A robot's upper leg is a metal plate with a crank and rod running on its outer side, and these need a smooth cover with no screws in view. From the hip axis at the plate's inner face (x to the knee at 150 mm, y towards the rod, z outboard), the plate follows a 43 mm radius at the hip and 15.5 mm at the knee, has its outer face at z = 4 as far as x = 48 and from there rising through 6.5 at x = 70, 11 at x = 92 and 14 at x = 121 to 15.7 at x = 144, and offers seats at z = 18 for screws from inboard at (56, 29.5), (54, -9) and (82, 1). The crank's pin sweeps a radius of 24.5 mm up to z = 34.2, a fixed strap from the knee back to x = 87 reaches z = 40.2, and the lower leg, 19 mm wide about z = 28, turns on the knee with a 29.5 mm tail on the rod's side and folds on the other to rest at 26° from the thigh, or 22.5° when pressed to its stop. It takes knocks from furniture; 10,000 a year.

A hollow, rounded form with a good surface is an injection moulding. I choose white PC-ABS with a 2.3 mm skin.

The outer face stands at z = 40.5 at the hip and 44.5 at the knee, which clears the pin and the strap. The strap's gap is least at x = 87, where the inside of the skin lies at 40.5 + 4 × 87/150 - 2.3 = 40.5, 0.3 mm above it. The cover's edges are rounded 25 mm deep at the hip and 8 mm at the knee, where there is less width.

The lower leg needs open sides. I cut the cover back to x = 121 on the rod's side and to x = 68 on the side where the leg folds in. Both cuts stop at z = 39.3, 1.8 mm beyond the moving leg, so a cap remains over the knee.

Three 6 mm bosses reach in to the seats at z = 18. Screws enter them from inboard, and the outside stays plain.

CAD program (FreeCAD, mm):

```python
"""Left thigh cover. The plate's inner face, z = 0 in the brief, lies at z = 59 here."""

from math import atan2, cos, degrees, hypot, radians, sin, tan
import FreeCAD as App
import Part
from FreeCAD import Vector

WALL, SKIN = 2.5, 2.3  # the plate's metal under the screws' heads, and the cover's skin
BOSS = 6
PILOT = 2.4
THIGH, THIGH_Z, THIGH_T, HUB_R, KNEE_R = 150, 59, 4, 43, 15.5
THIGH_STEP = [(48, THIGH_Z, THIGH_T), (70, 61.5, 4), (92, 66, 4), (121, 68.5, 4.5), (144, 71, 3.7)]  # x, inner face, thickness
COVER_Z, COVER_ROUND, COVER_IN = (99.5, 103.5), (25, 8), (26, 6)  # at hip and knee: outer face, depth and width of its rounding
COVER_CUT = 121
COVER_CUT_UNDER = 68
COVER_SCREWS, COVER_SEAT = [(56, 29.5), (54, -9), (82, 1)], 74.5
LEG_Z = 87
FORK_W = 19


def polar(r, angle):
    return Vector(r * cos(radians(angle)), r * sin(radians(angle)), 0)


def cones(spots, d, z0, z1, draft):
    """Drafted bosses or core pins, d across at z0 and narrower at z1 (wider, with a negative draft)."""
    h = z1 - z0
    return Part.makeCompound(
        [Part.makeCone(d / 2, d / 2 - h * tan(radians(draft)), h, Vector(x, y, z0)) for x, y in spots]
    )


def bezier(poles):
    curve = Part.BezierCurve()
    curve.setPoles(poles)
    return curve.toShape()


def thigh_outline(z, inset):
    """The outline at the heights z, drawn in by inset; both are given for hip and knee."""
    slope = atan2(z[1] - z[0], THIGH)
    hub, knee = HUB_R - inset[0], KNEE_R - inset[1]
    tip = Vector(hypot(THIGH, z[1] - z[0]), 0, 0)
    a, b, c, d = polar(hub, 86), tip + polar(knee, 35), tip + polar(knee, -90), polar(hub, -62)
    outline = Part.Wire([
        Part.Arc(d, Vector(-hub / cos(slope), 0, 0), a).toShape(),
        bezier([a, a + polar(70, -4), b - polar(28, -55), b]),
        Part.Arc(b, tip + polar(knee, -30), c).toShape(),
        bezier([c, c - Vector(60, 0, 0), d + polar(45, 28), d]),
    ])
    outline.Placement = App.Placement(Vector(0, 0, z[0]), App.Rotation(Vector(0, 1, 0), -degrees(slope)))
    return outline


def under_step(share):
    """All that lies inboard of the thigh's plate, and that share of its thickness."""
    line = [Vector(x, -100, z + share * t) for x, z, t in THIGH_STEP]
    step = Part.BSplineCurve()
    step.interpolate(Points=line, InitialTangent=Vector(1, 0, 0), FinalTangent=Vector(1, 0, 0))
    rest = Part.makePolygon([
        line[-1],
        Vector(250, -100, line[-1].z),
        Vector(250, -100, 0),
        Vector(-100, -100, 0),
        Vector(-100, -100, line[0].z),
        line[0],
    ])
    return Part.Face(Part.Wire([step.toShape()] + rest.Edges)).extrude(Vector(0, 200, 0))


def cover_body(wall=0):
    levels = []
    for angle in range(0, 91, 15):
        s, c = sin(radians(angle)), cos(radians(angle))
        z = [top - deep + (deep - wall) * s for top, deep in zip(COVER_Z, COVER_ROUND)]
        levels.append(thigh_outline(z, [lean + wide - (wide - wall) * c for lean, wide in zip((0.3, 0.7), COVER_IN)]))
    side = Part.makeLoft([thigh_outline((THIGH_Z, THIGH_Z), (wall, wall)), levels[0]], True)
    return side.fuse(Part.makeLoft(levels, True, False, False, 8))


WINDOW_Z = LEG_Z + FORK_W / 2 + 1.8


def knee_window():
    """Where the cover is cut back for fork, rod and shank."""
    sides = []
    for x, way in ((COVER_CUT, 1), (COVER_CUT_UNDER, -1)):
        corners = [(x - 1.5, THIGH_Z), (250, THIGH_Z), (250, WINDOW_Z), (x, WINDOW_Z), (x - 1.5, THIGH_Z)]
        profile = Part.makePolygon([Vector(px, -6, pz) for px, pz in corners])
        side = Part.Face(profile).extrude(Vector(0, way * 60, 0))
        middle = Vector(x, -6 + way * 30, WINDOW_Z)
        edges = [e for e in side.Edges if e.CenterOfMass.distanceToPoint(middle) < 1e-4]
        sides.append(side.makeFillet(7, edges))
    return sides[0].fuse(sides[1])


seat = COVER_SEAT + WALL
bosses = cones(COVER_SCREWS, BOSS, seat, COVER_Z[1], -0.5).common(cover_body(SKIN / 2))
pins = cones(COVER_SCREWS, PILOT + 0.1, seat, COVER_Z[1], 0.5).common(cover_body(SKIN + 0.3))

result = (
    cover_body()
    .cut(cover_body(SKIN))
    .cut(under_step(1))
    .cut(knee_window())
    .fuse(bosses)
    .cut(pins)
    .removeSplitter()
)
Part.show(result)
```
